On this toy robot the piece stands up as an ear; in other builds it joins two bars that lie on different levels. One shape must serve both sides of the head.

- Near joint: a fixed peg, 7.66 mm across and 4.8 mm long, square to the rear face of the head frame. Push fit by hand; the ear is turned to any angle and stays there.
- Far joint: parallel to the first, 40 mm along and 15 mm further back. It takes the kit's pins, made for 7.6 mm holes, 10 mm deep, with 8.4 mm mouths.
- A third joint, square to both, somewhere between them.
- Children will lift the robot by it: 5.7 N at the far joint, in any direction.
- 60,000 a year.

Lifting by the far end bends the piece, so the material belongs at its edges. Two eyes, each a full 10 mm deep, are joined by a sloping I-section with 1.1 mm flanges and a 1.6 mm web. The section is weakest sideways. Next to the near eye the load gives 5.7 N x 35 mm = 200 N mm over some 34 mm³, about 6 MPa. The far joint lies 15 mm further back, so the same load also twists the section: 5.7 N x 15 mm = 86 N mm over some 12 mm³, about 7 MPa of shear. Together they come to some 14 MPa. ABS yields at about 40 MPa and carries that easily.

The section is 9.6 mm wide and the same on both sides of its middle plane. Turned to the left or right, one moulding makes both ears.

The third hole crosses the web 17.5 mm along, inside its own ring of material, so the web is not weakened there. The front edge runs straight on from the near eye, 0.1 mm behind the face that seats on the head frame, until it meets the slope 20.8 mm along. So the ear clears the frame at any angle. A bulge in front of the hole, from 8 mm along and 6.5 mm past the seating face, would put more material round it. Upright or leaning outward such an ear would clear the frame too, but turned inward by more than some 28° from upright it would strike the frame's rear bar, which is 10 mm high.

The mould parts on the middle plane. The third hole lies in the direction of opening. The eyes lie across it, so side cores form them and meet in the middle.

CAD program (CadQuery, mm):

```python
"""Diagonal connector."""

from math import radians, tan
import cadquery as cq

PITCH = 10
HALF = PITCH / 2
BAR = 9.9
DRAFT = 1
BORE = 7.6  # every pin hole of the system
MOUTH, MOUTH_DEEP = 8.4, 0.7
LAND, FIT_DRAFT = 2.8, 2  # a fit is straight for this length from the parting, and drafted beyond
WEB = 1.6
RIB = 1.1
EAR_LONG, EAR_STEP, EAR_WIDE, EAR_HOLE = 40, 15, 9.6, (17.5, 5)
EAR_FRONT = [(0, 0.1), (20.8, 0.1), (34, EAR_STEP + 0.1), (EAR_LONG, EAR_STEP + 0.1)]  # stays behind the seating face y = 0, so that the ear turns freely
EAR_BACK = [(0, BAR), (9, BAR), (35, EAR_STEP + BAR), (EAR_LONG, EAR_STEP + BAR)]


def turned(plane, *outline):
    """A solid of revolution about the plane's y from (radius, height) corners."""
    return cq.Workplane(plane).polyline(outline).close().revolve(360, (0, 0), (0, 1))


def relief(long):
    return long * tan(radians(FIT_DRAFT))


def pin_hole(plane, thick=PITCH, mouth=MOUTH_DEEP):
    """A through hole with a wider mouth at each end."""
    step = thick / 2 - mouth
    half = [
        (0, thick / 2 + 0.6),
        (MOUTH / 2, thick / 2 + 0.6),
        (MOUTH / 2 - 0.03, step),
        (BORE / 2 + relief(step - LAND), step),
        (BORE / 2, LAND),
    ]
    return turned(plane, *half, *[(r, -z) for r, z in half[::-1]])


EAR_EYES = [(0, HALF, 0), (EAR_LONG, EAR_STEP + HALF, 0)]


def make_diagonal_connector():
    """Two offset eyes along y, joined by a sloping I-section with a hole across it."""
    outline = EAR_FRONT + EAR_BACK[::-1]
    part = (
        cq.Workplane("XY")
        .polyline(outline)
        .close()
        .extrude(EAR_WIDE / 2, taper=DRAFT)
        .mirror("XY", union=True)
    )
    pocket = (
        cq.Workplane("XY", origin=(0, 0, -EAR_WIDE / 2 - 0.1))
        .polyline(outline)
        .close()
        .offset2D(-RIB, "intersection")
        .extrude(EAR_WIDE / 2 + 0.1 - WEB / 2, taper=DRAFT)
    )
    part = part.cut(pocket).cut(pocket.mirror("XY"))

    for eye in EAR_EYES:
        part = part.union(cq.Workplane("XZ", origin=eye).circle(BAR / 2).extrude(HALF, both=True))
    across = cq.Plane.named("XZ", origin=(*EAR_HOLE, 0))
    part = part.union(
        turned(
            across,
            (0, -EAR_WIDE / 2),
            (BAR / 2 - 0.1, -EAR_WIDE / 2),
            (BAR / 2, 0),
            (BAR / 2 - 0.1, EAR_WIDE / 2),
            (0, EAR_WIDE / 2),
        )
    )

    for eye in EAR_EYES:
        part = part.cut(pin_hole(cq.Plane.named("XY", origin=eye)))
    return part.cut(pin_hole(across, EAR_WIDE))


result = make_diagonal_connector()
```
